- Turntable of a pan-tilt camera mount: it sits on the pan servo's horn and carries two upright plates.
- Datum: pan axis, top face; x toward the uprights, y to the rear.
- The horn lies on top. Its 7 mm hub hangs 3.2 mm down, and 2 mm tapping screws go through its arms at x = ±12.
- The uprights are 2.85 to 3.15 mm thick, with mid-planes at x = ±26. Each has two tabs, 4 mm wide and 3 mm long, centred at y = ±8, and is pulled down by an M3 screw from below at y = 0.
- An arm 7 mm wide swings at x = 16.2 to 19.2, about an axis 15.7 mm up at y = 5.7. It goes 139 degrees back from upright and must not touch.
- Loads: 0.16 N m servo stall; 10 N knock along x, 45.2 mm up.
- Indoor use; 3,000 a year.

The swinging arm sets the depth. With the rear edge at y = 13, the arm passes it by 1.3 mm at full back tilt, so I make the plate 26 mm deep and no more. A length of 61 mm then leaves the same 2.85 mm of material outside the tab slots on both sides of each corner.

It is laser-cut from 3 mm acrylic. The slots are 4.3 x 3.3 mm, which still takes the thickest upright. The hub hole is 7.3 mm.

At stall, each horn screw carries 160 / 24 = 6.7 N, which a thread in the sheet can hold. Its pilot is drilled at 1.7 mm, because a tighter one would split acrylic. If one upright takes the whole knock, 452 N mm bend the plate at its tab slots, where 14.1 mm of width is left: about 21 MPa. There are also four spare 3.3 mm holes.

The model, in CadQuery:

```python
"""Platform, with the pan axis on z. Its underside is at z = 0, so the brief's datum, the top face, is at z = 3."""

import cadquery as cq

SHEET = 3
SHEET_TOLERANCE = 0.15      # either way: extruded sheet, ISO 7823-2
CUT_PLAY = 0.3              # of a tab, hub or screw in what is cut for it
SLOT_W = SHEET + SHEET_TOLERANCE + CUT_PLAY / 2
SLOT_R = 0.35               # passes the square corners of a tab of the thickest sheet
M3_CUT = 3 + CUT_PLAY
PILOT = 1.7                 # for the 2 mm tapping screws; a tighter one splits acrylic
HUB_D = 7
CROSS_SCREW_R = 12
PLATFORM = (61, 26)
PLATE_R = 2
SPARE_GRID = (28, 12)
SIDE_X = 24.5               # inner faces, from the pan axis
FOOT_L = 20
FOOT_TAB = 4


def tab_slots(edge, width):
    """What takes the two tabs of each upright and the screw between them."""
    slots = (
        cq.Workplane("XY")
        .rarray(2 * SIDE_X + SHEET, edge - width, 2, 2)
        .rect(SLOT_W, width + CUT_PLAY)
        .extrude(SHEET)
        .edges("|Z")
        .fillet(SLOT_R)
    )
    screws = (
        cq.Workplane("XY")
        .rarray(2 * SIDE_X + SHEET, 1, 2, 1)
        .circle(M3_CUT / 2)
        .extrude(SHEET)
    )
    return slots.union(screws)


platform = (
    cq.Workplane("XY")
    .box(*PLATFORM, SHEET, centered=(True, True, False))
    .edges("|Z")
    .fillet(PLATE_R)
    .faces(">Z")
    .workplane()
    .hole(HUB_D + CUT_PLAY)
    .rarray(*SPARE_GRID, 2, 2)
    .hole(M3_CUT)
    .rarray(2 * CROSS_SCREW_R, 1, 2, 1)
    .hole(PILOT)
    .cut(tab_slots(FOOT_L, FOOT_TAB))
)

result = platform
```
